Design the punch that cuts 4.6 mm holes in 2 mm steel sheet. Heights are in mm above its cutting face.

- Guide: 15.9 bore from 3.5 to 103. Below it a stripper plate with a 4.8 opening has its inner face at 3.
- Return stop: a collar with a 90 degree countersink, 15.875 across at 106, and a 12.25 bore above. The edge between them is rounded R2.
- Head: M12 x 1.25 internal thread from 184 to 208, raised by up to 2.5 after sharpening. Two 4 mm dogs, 90 degrees apart at 200, reach to 3.8 from the axis and must lock every quarter turn.
- A 5.02 pin, its end chamfered 0.4, presses in at 90. Its inner end lies 1.3 from the axis, 206 degrees anticlockwise from the first dog, seen from the head. Its outer end, 9.3 from the axis and with flats 3.8 apart, slides in a 4 wide slot in the guide, from 70 to 94. A groove of the same width in the bore, its floor 9.7 from the axis, lets it in from above.

The load is 10 kN, or 20 kN on a doubled sheet; travel is up to 13. Oil mist from above must reach the bore. Yearly need: 4,000.

The edge needs M2 at 61 HRC. The punch is turned from bar, with all holes and grooves cut before hardening, then ground. The stem is drawn back to about 42 HRC, because it is threaded and takes blows.

- At 13 mm of travel the stripper's inner face stands 16 mm up the point. The point stays slender for 18.5 mm, then blends out at R13. A 0.04 mm back taper eases stripping.
- At its 4.56 mm root, 20 kN gives 1,220 MPa.
- The trunk is 15.875 mm, 0.025 mm under the bore. It ends in a 45 degree shoulder with an R2 root.
- Four grooves, 4.2 mm wide and 11 mm long, take the dogs at each quarter turn.
- Mist goes down a 3 mm hole, through a 2 mm cross hole and along a channel to two ring grooves and the point. The hole stops at 96 mm, 3.5 mm above the pin's hole.

The part in CadQuery (millimetres):

```python
"""Punch."""

from math import radians, sqrt, tan
import cadquery as cq


def arc_run(radius, rise):
    """How far an arc runs along its tangent until it has risen so much."""
    return sqrt(radius**2 - (radius - rise) ** 2)


POINT_D = 4.6
EDGE = 0.4  # broken edges
DRILL_CONE = tan(radians(31)) / 2  # length of a 118 degree point for each mm of diameter
GROOVE_R = 2
GROOVE_DEPTH = 0.8
PUNCH_L = 207
BLEND_R, BLEND_D = 13, 12.7  # the blend ends 12.7 across, on the trunk's lower face
TRUNK_D, TRUNK_Z, TRUNK_TOP, TRUNK_LEAD = 15.875, 28, 106, (0.3, 2)
STEM_D = 12
PITCH = 1.25
SHOULDER, SHOULDER_R = (TRUNK_D - STEM_D) / 2, 2  # the return stop
ROOT_D = POINT_D - 0.04  # the point's back taper eases stripping
POINT_L = TRUNK_Z - arc_run(BLEND_R, (BLEND_D - ROOT_D) / 2)
RING_GROOVES_Z = (40, 64)  # both stay below the pin's slot in the guide
LOCK_W, LOCK_L, LOCK_FLOOR, LOCK_R = 4.2, 11, 3.8, 0.3  # four grooves for the set screws, sunk into the thread's core
MIST_D, MIST_DEPTH, MIST_MOUTH, CROSS_D, CROSS_Z = 3, 111, 5, 2, 98  # oil mist holes
CHANNEL_W, CHANNEL_FLOOR = 3, 7  # leads the mist down to the point
KEY_Z, KEY_HOLE_D, KEY_SEAT = 90, 5, 1.3
KEY_D = KEY_HOLE_D + 0.02
KEY_L = 8
KEY_HOLE_TIP = (KEY_D - 2 * EDGE) * DRILL_CONE  # the key bottoms in the drill's cone
HEAD_TURN = -26  # puts the pin 180 + 26 degrees from the first dog, which is on X


def lock_groove():
    return (
        cq.Workplane("YZ", origin=(LOCK_FLOOR, 0, PUNCH_L))
        .slot2D(2 * LOCK_L, LOCK_W, 90)
        .extrude(STEM_D / 2)
        .faces("<X")
        .edges()
        .fillet(LOCK_R)
    )


def key_place():
    """Place of the key (the 5.02 pin) in the punch: its inner end, with Z pointing outward."""
    return (
        cq.Location((0, 0, 0), (0, 0, 1), 180 - HEAD_TURN)
        * cq.Location((KEY_SEAT, 0, KEY_Z))
        * cq.Location((0, 0, 0), (0, 1, 0), 90)
    )


punch = (
    cq.Workplane("XZ")
    .moveTo(0, 0)
    .lineTo(POINT_D / 2, 0)
    .lineTo(ROOT_D / 2, POINT_L)
    .radiusArc((BLEND_D / 2, TRUNK_Z), BLEND_R)
    .lineTo(TRUNK_D / 2 - TRUNK_LEAD[0], TRUNK_Z)
    .lineTo(TRUNK_D / 2, TRUNK_Z + TRUNK_LEAD[1])
    .lineTo(TRUNK_D / 2, TRUNK_TOP)
    .lineTo(STEM_D / 2, TRUNK_TOP + SHOULDER)
    .lineTo(STEM_D / 2, PUNCH_L)
    .lineTo(0, PUNCH_L)
    .close()
    .revolve(360, (0, 0, 0), (0, 1, 0))
)
punch = punch.edges(cq.selectors.NearestToPointSelector((0, 0, TRUNK_TOP + SHOULDER))).fillet(SHOULDER_R)
punch = punch.faces(">Z").edges().chamfer(PITCH)

ring_grooves = (
    cq.Workplane("XZ")
    .pushPoints([(TRUNK_D / 2 + GROOVE_R - GROOVE_DEPTH, z) for z in RING_GROOVES_Z])
    .circle(GROOVE_R)
    .revolve(360, (0, 0, 0), (0, 1, 0))
)
punch = punch.cut(ring_grooves)

# Locking grooves in the thread
groove = lock_groove()
for angle in (0, 90, 180, 270):
    punch = punch.cut(groove.rotate((0, 0, 0), (0, 0, 1), angle))

# Mist passage: down the stem, across to the channel, along the trunk
punch = (
    punch.faces(">Z")
    .workplane(origin=(0, 0, PUNCH_L))
    .cskHole(MIST_D, MIST_MOUTH, 60, depth=MIST_DEPTH)
)
cross_hole = cq.Workplane("YZ", origin=(0, 0, CROSS_Z)).circle(CROSS_D / 2).extrude(TRUNK_D)
channel = (
    cq.Workplane("YZ", origin=(CHANNEL_FLOOR, 0, 0))
    .slot2D(2 * CROSS_Z + CHANNEL_W, CHANNEL_W, 90)
    .extrude(TRUNK_D / 2)
)
punch = punch.cut(cross_hole).cut(channel)

# Blind hole for the key
cone_end = KEY_HOLE_D * DRILL_CONE - KEY_HOLE_TIP
key_hole = (
    cq.Workplane("XZ")
    .polyline([
        (0, -KEY_HOLE_TIP),
        (KEY_HOLE_D / 2, cone_end),
        (KEY_HOLE_D / 2, cone_end + KEY_L),
        (0, cone_end + KEY_L),
    ])
    .close()
    .revolve(360, (0, 0, 0), (0, 1, 0))
)
punch = punch.cut(cq.Workplane(obj=key_hole.val().moved(key_place())))

result = punch
```
